Two sweeping brushes must turn in opposite senses from one shaft. This part reverses the motion for one of them: it is driven by a gear and drives a belt.

It spins on a fixed plastic peg, 5 mm across at its top and 5.15 at its foot. Take z = 0 at the peg's thrust pad, which is 8 mm across. A washer 6 mm across closes the peg at z 7.2. The driving gear stands 15 mm away, with 30 teeth of module 0.5 at 20 degrees, from z 0.1 to 2.8, and turns at 296 rpm. Above those teeth it carries flanges of radius 6.9.

The belt is round rubber, 1.5 mm thick, with its centre at z 4.9. It runs to a brush pulley of 12 mm pitch radius, which must turn at 148 rpm and takes 10 mN m. Dusty, lightly greased; 100,000 a year.

Equal speed in the opposite sense means the same 30 teeth as the driver, and halving the speed at the brush means a belt pitch radius of 6 mm. Gear and pulley are one acetal moulding, so nothing has to be pressed or aligned. The tooth load is small: the brush's 10 mN m is 5 at this pulley, or 5/7.5 = 0.7 N.

The teeth are 2.7 mm wide, like the driver's. The groove above them has flanges of radius 6.9 mm, which leaves 1.2 mm to the neighbour's flanges. Two slides form the groove.

The bore tapers with the peg and keeps 0.2 mm of clearance along its length. A ring-shaped hollow in the underside thins the thick middle and leaves a narrow land on the thrust pad. The gate lies on top, outside the washer, so its stub does not rub.

The model, in CadQuery:

```python
"""Twin pulley. Heights are above the floor: the peg's thrust pad, the brief's z = 0, lies at 52.1."""

from math import acos, cos, degrees, pi, radians, sin, tan
import cadquery as cq


def lean(height, draft):
    """How far a face with that draft falls back over its height."""
    return abs(height) * tan(radians(draft))


def polar(radius, angle):
    return (radius * cos(radians(angle)), radius * sin(radians(angle)))


THIN = 1.6
PIN_DRAFT = 0.6
PLAY = 0.2
MODULE = 0.5
BACKLASH = 0.16
PRESSURE_ANGLE = 20
PULLEY_TEETH = 30
ROOF_Z = 50.2
GEAR_TOP_Z = ROOF_Z + THIN
BELT_Z = 57
BELT_D = 1.5
SMALL_PULLEY_R = 6
PULLEY_W = 4.2
PEG_D = 5
PULLEY_Z, PULLEY_TOP = BELT_Z - PULLEY_W / 2, BELT_Z + PULLEY_W / 2


def turned(profile):
    """Revolves a profile of (radius, z) points about the upright axis."""
    return cq.Workplane("XZ").polyline(profile).close().revolve(360, (0, 0, 0), (0, 1, 0))


def half_tooth(teeth, radius):
    """Half the angle that an involute tooth takes at a radius, in degrees."""
    pressure = radians(PRESSURE_ANGLE)
    roll = acos(min(MODULE * teeth / 2 * cos(pressure) / radius, 1))
    thickness = pi / 2 - BACKLASH / 2
    return degrees(thickness / teeth + tan(pressure) - pressure - tan(roll) + roll)


def flank(teeth):
    """Root, start of the involute, middle and tip of a flank, as (radius, angle)."""
    pitch = MODULE * teeth / 2
    root, tip = pitch - 1.25 * MODULE, pitch + MODULE
    start = max(pitch * cos(radians(PRESSURE_ANGLE)), root + MODULE / 4)
    return [(r, half_tooth(teeth, r)) for r in (root, start, (start + tip) / 2, tip)]


def spur(teeth, z):
    """The outline of a spur gear at height z, with a tooth on +x."""
    side, step = flank(teeth), 360 / teeth
    outline = cq.Workplane("XY", origin=(0, 0, z))
    for k in range(teeth):
        rise = [polar(r, k * step - a) for r, a in side]
        fall = [polar(r, k * step + a) for r, a in reversed(side)]
        outline = outline.lineTo(*rise[0]) if k else outline.moveTo(*rise[0])
        outline = (
            outline.lineTo(*rise[1])
            .threePointArc(rise[2], rise[3])
            .lineTo(*fall[0])
            .threePointArc(fall[1], fall[2])
            .lineTo(*fall[3])
        )
    return outline.close()


def pulley_rim(pitch_r):
    """The outline of a pulley with a groove for the round belt, from its foot to its top."""
    root, flange = pitch_r - BELT_D / 2, pitch_r + 0.9
    return [
        (flange, PULLEY_Z),
        (flange, BELT_Z - 1.3),
        (root, BELT_Z - 0.45),
        (root, BELT_Z + 0.45),
        (flange, BELT_Z + 1.3),
        (flange, PULLEY_TOP),
    ]


foot = GEAR_TOP_Z + 0.4
bore_r = (PEG_D + PLAY) / 2
bore_foot_r = bore_r + lean(PULLEY_TOP - foot, PIN_DRAFT)

result = (
    spur(PULLEY_TEETH, foot)
    .extrude(PULLEY_Z - foot)
    .union(turned([(0, PULLEY_Z), *pulley_rim(SMALL_PULLEY_R), (0, PULLEY_TOP)]))
    .cut(turned([(3.9, foot), (4, foot + THIN), (5.5, foot + THIN), (5.6, foot)]))
    .cut(turned([(0, foot), (bore_foot_r, foot), (bore_r, PULLEY_TOP), (0, PULLEY_TOP)]))
)
```
